A piezo column sits between two end blocks of a lifting stage, and this part fills the gap at each end. Its thickness sets the platform's height: 0.01 mm here moves the platform 0.1 mm, and we must set it in steps of 0.05 mm. The gap is 0.40 mm, give or take 0.06.

Datum is the centre of the column's end face, 13 wide and 10 high, Z up. The end block's face opposite is flat for 10.5 mm of width, between corners of R3.5. Two M3 screws cross the gap at Y ±3.5, Z 0, and clamp the part. A ledge closes the gap at Z +5. Below, the space is open down to a cover at Z -13.3.

The fitter tries several thicknesses per stage, working from below, and should only have to slacken the screws. A fixture spreads the end blocks meanwhile. Clean air, 5 to 50 °C. We use 300 a year, plus spares for selection.

To come out past slackened screws, the shim has to be open towards the ledge. It is a comb: a 3.6 mm tongue goes up between the two screws, and shoulders 10 mm wide lie below them. Both clear the M3 shanks by 0.2 mm, and the inner corners follow the screws with R1.7.

A tab 5 mm wide reaches 6.5 mm below the column, with a 2 mm hole for a hook. It ends at Z -11.5, clear of the cover.

Hard 301 strip stays flat at 0.4 mm and doesn't rust. The outline is laser cut from thicker strip and tumbled free of burrs. Batches are then lapped to grades from 0.34 to 0.46 mm. A step of 0.005 mm gives the 0.05 mm asked for at the platform, which no stock strip thickness would.

The model, in FreeCAD:

```python
"""Height shim. A comb between column and end block; its tab draws it out while the two end screws are only slackened.

Drawn lying flat: X here is the brief's Z, Y is its Y, and the column's end face lies at Z = HEIGHT_SHIM_T.
"""

import FreeCAD as App
import Part
from FreeCAD import Vector

CLEARANCE = {2: 2.4, 3: 3.4}
END_SCREW_Y = (-3.5, 3.5)
STACK_W = 10
HEIGHT_SHIM_T = 0.4  # graded 0.34 to 0.46; a step of 0.005 sets the platform by 0.05
TAB_L, TAB_W, TAB_R, TAB_HOLE, TAB_HOLE_AT = 6.5, 5, 1, 2, (-9, 0)


def shim_corners():
    """A tongue between the end screws, two shoulders below them and a tab, as (x, y, radius)."""
    edge, screw = STACK_W / 2, CLEARANCE[3] / 2
    tongue = END_SCREW_Y[1] - screw
    half = [(edge, tongue, 0), (-screw, tongue, screw), (-screw, edge, 0), (-edge, edge, 0),
            (-edge, TAB_W / 2, TAB_R), (-edge - TAB_L, TAB_W / 2, TAB_R)]
    return half + [(x, -y, r) for x, y, r in reversed(half)]


def rounded(corners, thickness):
    points = [Vector(x, y, 0) for x, y, _ in corners]
    plate = Part.Face(Part.makePolygon(points + points[:1])).extrude(Vector(0, 0, thickness))
    for x, y, radius in corners:
        if radius:
            middle = Vector(x, y, thickness / 2)
            upright = [e for e in plate.Edges if e.CenterOfMass.distanceToPoint(middle) < 1e-4]
            plate = plate.makeFillet(radius, upright)
    return plate


shim = rounded(shim_corners(), HEIGHT_SHIM_T)
tab_hole = Part.makeCylinder(TAB_HOLE / 2, HEIGHT_SHIM_T + 2, Vector(*TAB_HOLE_AT, -1))

result = shim.cut(tab_hole)
Part.show(result)
```
